- A horizontal plate that carries a wafer arm in front of its lift. Datum: the arm's vertical axis; left is as seen looking forward from the lift.
- Lift table: under the rear end, 108 to 118 mm behind. M4 threads 113 mm behind, on centre and 16 and 32 mm left; 3 mm dowels 8 and 24 mm left, 4 mm proud.
- Gusset: underneath, with M4 threads on centre, 40 and 94 mm behind.
- Arm: comes assembled, with links above and a 76 x 56 mm flange below, so it can only enter from the front. A 42 mm pilot, 2 mm high, centres it. M4 screws come up 31 mm either side, 20 mm before and behind; levelling screws press 32.5 mm either side, 10 mm before and behind.
- A flat shield lies on top, on M3 screws 30 mm either side, 50 and 100 mm behind.
- Load: 30 N; the wafer's 1 N, 280 mm sideways, may sink 0.5 mm in all.
- 60 a year.

A closed hole would force the arm to be built up in place, so the plate has a notch open to the front. Its end is a half circle of 21 mm radius that centres the 42 mm pilot. In front of the axis it widens to 45 mm, so the pilot enters freely and touches only at the end.

- **Size:** 76 mm wide, like the flange, 146 mm long and 10 mm thick. Beside the notch 15.5 mm remain, enough for the flange's M4 threads and for the levelling screws to press on.
- **Stiffness:** the wafer's 1 N twists the 108 mm in front of the table. At the wafer this gives 280² x 108 / (26,000 x 23,200) = 0.014 mm, a small part of the 0.5 mm.
- **Top face:** the screws into table and gusset are sunk 4.5 mm, so the shield lies flat.
- **Location:** one dowel hole and one slot. They are cut in one set-up with the notch, which places the arm's axis.

It is milled from 6061 and anodised.

The part in CadQuery (millimetres):

```python
"""Upright, so named because it stands while the robot lies on its back; in use it is level.

The finished arm slides into its notch from the front.
The origin is on the arm's axis, in the underside; +Y is the front, +Z is up and -X is left.
"""

import math
import cadquery as cq

CLEARANCE = {2.5: 2.9, 3: 3.4, 4: 4.5, 5: 5.5, 6: 6.6}
COUNTERBORE = {2.5: 5, 3: 6, 4: 8, 5: 9.5, 6: 11}
DOWEL_D = 3
DOWEL_L = 8
LEAD_IN = 0.3
SLIP = 0.04
DOWEL_SLOT_L, DOWEL_SLOT_W = 0.6, DOWEL_D + SLIP / 2  # one dowel of each pair stands in a slot
DOWEL_DEPTH = DOWEL_L / 2 + 0.5
AXIS_Z = 31
TABLE_T = 10
TABLE_Z = 26
TABLE_SINK = 4.5
ARM_Y, ARM_Z = -30, 175  # the arm's axis in the whole robot's frame; in this part it is the origin
TABLE_DROP = ARM_Z - AXIS_Z - TABLE_Z
UPRIGHT_T, UPRIGHT_W, UPRIGHT_TOP, UPRIGHT_NOTCH = 10, 76, 28, 45
GUSSET_BACK = [(0, z) for z in (14, 68)]
FOOT_SCREWS, FOOT_DOWELS = ([(y, TABLE_T / 2) for y in ys] for ys in ((-30, -14, 2), (-22, -6)))  # in the table's edge
UPRIGHT_DOWELS = [(ARM_Y - y, z - TABLE_DROP) for y, z in FOOT_DOWELS]
UPRIGHT_SCREWS = [(ARM_Y - y, z - TABLE_DROP) for y, z in FOOT_SCREWS] + [(y, TABLE_T + z - TABLE_DROP) for y, z in GUSSET_BACK]
SHIELD_SCREWS = [(s, t) for t in (-100, -50) for s in (-30, 30)]
FLANGE_PILOT = 42
FLANGE_SCREWS = [(s, t) for s in (-31, 31) for t in (-20, 20)]


def dowel_holes(places):
    """Blind reamed holes for half a dowel each."""
    reamed, drilled = DOWEL_D / 2, (DOWEL_D - 0.2) / 2
    drill_depth = DOWEL_DEPTH + 1
    point = drilled / math.tan(math.radians(59))  # a 118 degree drill
    hole = (
        cq.Workplane("XZ")
        .polyline([
            (0, 0),
            (reamed + LEAD_IN, 0),
            (reamed, LEAD_IN),
            (reamed, DOWEL_DEPTH),
            (drilled, DOWEL_DEPTH),
            (drilled, drill_depth),
            (0, drill_depth + point),
        ])
        .close()
        .revolve(360, (0, 0, 0), (0, 1, 0))
        .val()
    )
    return cq.Workplane("XY").pushPoints(places).eachpoint(lambda loc: hole.moved(loc))


def dowel_slot(places, depth):
    """It points at the other dowel of its pair: its flanks set the piece's angle, and the dowels' distance may scatter."""
    mouth_w = DOWEL_SLOT_W + 2 * LEAD_IN
    slot = cq.Workplane("XY").pushPoints(places).slot2D(DOWEL_SLOT_L + DOWEL_SLOT_W, DOWEL_SLOT_W).extrude(depth)
    mouth = cq.Workplane("XY").pushPoints(places).slot2D(DOWEL_SLOT_L + mouth_w, mouth_w).extrude(LEAD_IN, taper=45)
    return slot.union(mouth)


seat, notch = FLANGE_PILOT / 2, UPRIGHT_NOTCH / 2
opening = (
    cq.Workplane("XY")
    .moveTo(-seat, 0)
    .threePointArc((0, -seat), (seat, 0))
    .lineTo(notch, 8)
    .lineTo(notch, UPRIGHT_TOP)
    .lineTo(-notch, UPRIGHT_TOP)
    .lineTo(-notch, 8)
    .close()
    .extrude(UPRIGHT_T)
)

result = (
    cq.Workplane("XY")
    .center(0, (UPRIGHT_TOP - TABLE_DROP) / 2)
    .rect(UPRIGHT_W, UPRIGHT_TOP + TABLE_DROP)
    .extrude(UPRIGHT_T)
    .cut(opening)
    .faces(">Z").workplane(origin=(0, 0, UPRIGHT_T))
    .pushPoints(FLANGE_SCREWS).hole(4)
    .faces(">Z").workplane(origin=(0, 0, UPRIGHT_T))
    .pushPoints(SHIELD_SCREWS).hole(3)
    .faces(">Z").workplane(origin=(0, 0, UPRIGHT_T))
    .pushPoints(UPRIGHT_SCREWS).cboreHole(CLEARANCE[4], COUNTERBORE[4], TABLE_SINK)
    .cut(dowel_holes(UPRIGHT_DOWELS[:1]))
    .cut(dowel_slot(UPRIGHT_DOWELS[1:], DOWEL_DEPTH))
)
```
